An off-road carrier's beam axle can roll about a lengthwise pivot. This piece joins the pivot to the axle's spine and ends the roll. Datum: the roll axis.

- Pivot side: a 120 mm collar lies against it, and a spigot 89.6 mm in diameter and 20 mm long enters it. Both are steel and must be held without play.
- Axle side: the end of a 120 x 60 mm tube, wide side level, is fixed to it.
- Two 30 mm hardened pins, fixed in the part that does not roll, stand parallel to the axis, 100 mm to its left and right. They reach 22 mm past the collar's face.
- Roll must end at 5° each way.
- Worst torque on the stops: 7.5 kN m.
- Stay within 80 mm above and below the axis, for ground clearance.
- Mud, no lubrication; 40 a year.

One 20 mm plate can do both jobs: tie pivot to spine, and catch the pins. I cut it by laser from S355, which welds to both neighbours.

The 90 mm bore lets the spigot pass right through, so the pivot can be welded on both faces. Each pin runs in an upright slot. At 5° a pin 100 mm out has moved 8.7 mm, so the slots are 47.4 mm long and 32 mm wide: their ends meet the pins at full roll, and 1 mm stays free on either side.

Both pins land together, one up and one down, and share 7.5 kN m / 0.2 m = 37.5 kN each. On 30 x 20 mm that is 63 MPa; even one pin alone would make only 125.

The outline is a rounded bar, 290 x 144 mm, which leaves about 28 mm of steel outside the slots and stays within the height limit.

The model, in FreeCAD:

```python
"""Stop plate. Ends the spine; the ends of its two slots meet the fixed pins at full roll. The roll axis is z, and y is up."""

import math
import FreeCAD as App
import Part
from FreeCAD import Vector


def sin(degrees):
    return math.sin(math.radians(degrees))


def cos(degrees):
    return math.cos(math.radians(degrees))


ROLL = 5
TRUNNION_D = 90
STOP_PLATE = 20
STOP_PLATE_SIZE = (290, 144)
STOP_PIN_X = 100
STOP_PIN_D = 30


def slot(separation, width):
    """A solid slot along x, as thick as the plate, with its end centres separation apart."""
    x, r = separation / 2, width / 2
    outline = Part.Wire([
        Part.LineSegment(Vector(-x, -r, 0), Vector(x, -r, 0)).toShape(),
        Part.Arc(Vector(x, -r, 0), Vector(x + r, 0, 0), Vector(x, r, 0)).toShape(),
        Part.LineSegment(Vector(x, r, 0), Vector(-x, r, 0)).toShape(),
        Part.Arc(Vector(-x, r, 0), Vector(-x - r, 0, 0), Vector(-x, -r, 0)).toShape(),
    ])
    return Part.Face(outline).extrude(Vector(0, 0, STOP_PLATE))


play = 1
length, height = STOP_PLATE_SIZE
stop = slot(length - height, height)
stop = stop.cut(Part.makeCylinder(TRUNNION_D / 2, STOP_PLATE))
pin_slot = slot(2 * (STOP_PIN_X * sin(ROLL) - play), STOP_PIN_D + 2 * play)
pin_slot = pin_slot.rotated(Vector(0, 0, 0), Vector(0, 0, 1), 90)
for way in (1, -1):
    stop = stop.cut(pin_slot.translated(Vector(way * STOP_PIN_X * cos(ROLL), 0, 0)))

result = stop
Part.show(result)
```
